A motor-driven spool lets out a sensor cable from a satellite. The spool turns on a fixed axle, which is this part. It stands out from one side of an aluminium bulkhead; heights are from the bulkhead's face on the spool's side.

- Bulkhead: 4 mm thick, with a 12.1 mm hole. Beyond it is 16 mm of free depth.
- Two 6001 bearings (12 x 28 x 8 mm), at 12 to 20 mm and 24 to 32 mm, with a loose spacer between them. Their inner rings measure 17 mm across.
- A slip ring with a 12 mm bore, at 32 to 45 mm. Its thin leads come out of its bore at 40 mm and must get to the far side of the bulkhead. It arrives with the leads already on.
- A cover at 55 mm.
- Cable pull: up to 75 N, anywhere from 19 to 43 mm.
- Magnetic instruments fly nearby. Vacuum. Six a year.

The leads have to pass the bulkhead inside the axle, so it is hollow, with a 6 mm bore. The slip ring comes with its leads on, so a 5 mm slot is milled in from the free end, down past the point where they emerge; the ring slides on and its leads follow the slot.

Everything is clamped along the axis. A 26 mm flange, 4 mm thick, sits on the bulkhead, with an M12 x 1 nut behind. A 16 mm land carries the first bearing at 12 mm and touches only its inner ring. Bearings, spacer and slip ring then stack on the 12 mm shank under a second M12 x 1 nut. The end stops 2 mm below the cover.

The worst pull, 75 N at 43 mm, bends the hollow shank by about 20 MPa. Stainless 303 turns easily, needs no plating and is hardly magnetic. The seat and its shoulder are turned in one chucking.

The model, in build123d:

```python
"""Spool axle. Hollow, and slotted from its end so that the slip ring slides on with its leads; M12 x 1 at both ends. The bulkhead's face on the spool's side is z = -31, and the free end points along +z."""

from build123d import *

LEAD_IN = 0.5
BULKHEAD = -31
BEARING_BORE = 12
BEARING_LAND = 17
BEARING_Z = (-19, -7)
AXLE_SLOT = 5
AXLE_SLOT_Z = 6
AXLE_FROM, AXLE_TO, AXLE_FLANGE, AXLE_BORE = -43, 22, 26, 6


def outline(*points, plane=Plane.XY):
    """A closed sketch. A third number chamfers that corner; if negative, it rounds it."""
    with BuildSketch(plane) as sketch:
        Polygon(*[p[:2] for p in points], align=None)
        for x, y, size in (p for p in points if len(p) > 2):
            corner = sketch.vertices().sort_by_distance((x, y, 0))[0]
            if size > 0:
                chamfer(corner, size)
            else:
                fillet(corner, -size)
    return sketch.sketch


def section(*points):
    """Half of a round piece's section, as (radius, height)."""
    return outline(*points, plane=Plane.XZ)


r, bore, land = BEARING_BORE / 2, AXLE_BORE / 2, BEARING_LAND / 2 - 0.5
with BuildPart() as axle:
    revolve(section((bore, AXLE_FROM, LEAD_IN), (r, AXLE_FROM, 0.7), (r, BULKHEAD), (AXLE_FLANGE / 2, BULKHEAD), (AXLE_FLANGE / 2, BULKHEAD + 4, LEAD_IN),
                    (land, BULKHEAD + 4), (land, BEARING_Z[0]), (r, BEARING_Z[0]), (r, AXLE_TO, 0.7), (bore, AXLE_TO, LEAD_IN)))
    with Locations((0, 0, AXLE_SLOT_Z)):
        Box(BEARING_BORE, AXLE_SLOT, AXLE_TO - AXLE_SLOT_Z, align=(Align.MIN, Align.CENTER, Align.MIN), mode=Mode.SUBTRACT)

result = axle.part
```
